- Fixed axle for the front wheel of a robot's track; the wheel slides to and fro to keep the track tight.
- Datum: the inner face of an 8 mm slide plate, tapped M12 x 1. The axle goes in from this face, where there is room for a head up to 8 mm high and under 21 mm across its corners: the carriage that the plate rides on ends 10.5 mm behind the axle's axis.
- Outward from the plate follow: an 8 mm fork cheek, a 1 mm shim, two 10 mm bore bearings with their spacer (36 mm in all), a 1 mm shim and a second 8 mm cheek. Both cheeks have 10 mm bores, and set screws that grip the axle.
- The wheel's middle is 35 mm out.
- Worst load, in hard braking: 1,000 N rearward, taken by the two cheeks, and 420 N down, taken by the slide plate.
- Mud and spray.
- 300 a year.

Two supports share this axle. Rearward, the bending moment grows only between each cheek and the bearing beside it, and stays level from bearing to bearing: 500 N x 8 mm = 4 N m, or 41 MPa in a 10 mm bar. The 420 N down is worse, as it hangs 27 mm out from the slide plate. That is 11.3 N m, or about 116 MPa. Heat-treated 42CrMo4 takes both with a wide margin, so the axle can stay at the bearings' own bore.

It is turned from 18 mm hexagon bar, which leaves a 7 mm head for the spanner. M12 x 1 fills the slide plate behind a 1.5 mm relief, so the head seats flat. From there one straight 9.99 mm journal runs to 62 mm, flush with the outer cheek. Cheeks, shims and wheel all thread onto it from the open end, and it lines up the fork as they do. Nickel plating keeps rust off. The end has an M4 hole 15 mm deep.

The part in CadQuery (millimetres):

```python
"""Idler axle. Screwed through the slide from behind; its head bears on z = 0."""

import math

import cadquery as cq

COARSE = {2.5: 0.45, 3: 0.5, 4: 0.7, 5: 0.8, 6: 1, 8: 1.25, 10: 1.5}  # thread pitches, ISO 261
LEAD_IN = 0.5
WHEEL_W = 36  # over both bearings and their spacer
BEARING_6900 = (10, 13.8, 22, 6)  # bore, over the inner ring, outside, width
CHEEK_T = 8
SHIM = (10, 13, 1)  # bore, outside, thickness
FORK_GAP = WHEEL_W + 2 * SHIM[2]
FORK_W = FORK_GAP + 2 * CHEEK_T
SLIDE_T = 8
SLIDE_THREAD, SLIDE_PITCH, IDLER_AF, IDLER_HEAD, IDLER_TAP = 12, 1, 18, 7, 15  # of the idler's axle


def shaft_end(diameter, z, way):
    """The chamfered end of a shaft that points up (1) or down (-1), from its side to its face."""
    edge = LEAD_IN if diameter % 1 else 0.6 * COARSE.get(diameter, 1.5) + 0.1
    return [(diameter / 2, z - way * edge), (diameter / 2 - edge, z)]


def threaded_stub(diameter, length, pitch):
    """A thread under a shoulder, with its relief, from its tip up."""
    root, relief = diameter / 2 - 0.75 * pitch, 1.5 if pitch <= 1 else 2.5
    return [*shaft_end(diameter, -length, -1)[::-1], (diameter / 2, -relief), (root, -relief), (root, 0)]


SEAT_D = BEARING_6900[0] - 0.01
IDLER_AXLE_THREAD = [(r, -z) for r, z in threaded_stub(SLIDE_THREAD, SLIDE_T - LEAD_IN, SLIDE_PITCH)[::-1]]
IDLER_AXLE_NOSE = [*IDLER_AXLE_THREAD[:-1], (SEAT_D / 2, SLIDE_T - LEAD_IN), *shaft_end(SEAT_D, SLIDE_T + FORK_W, 1)]

end = IDLER_AXLE_NOSE[-1][1]
nose = (
    cq.Workplane("XZ")
    .polyline([(0, 0), *IDLER_AXLE_NOSE, (0, end)])
    .close()
    .revolve(360, (0, 0, 0), (0, 1, 0))
)
axle = (
    cq.Workplane("XY")
    .polygon(6, IDLER_AF / math.cos(math.pi / 6))
    .extrude(-IDLER_HEAD)
    .union(nose)
    .faces(">Z")
    .workplane(origin=(0, 0, end))
    .hole(4, IDLER_TAP)
)

result = axle
```
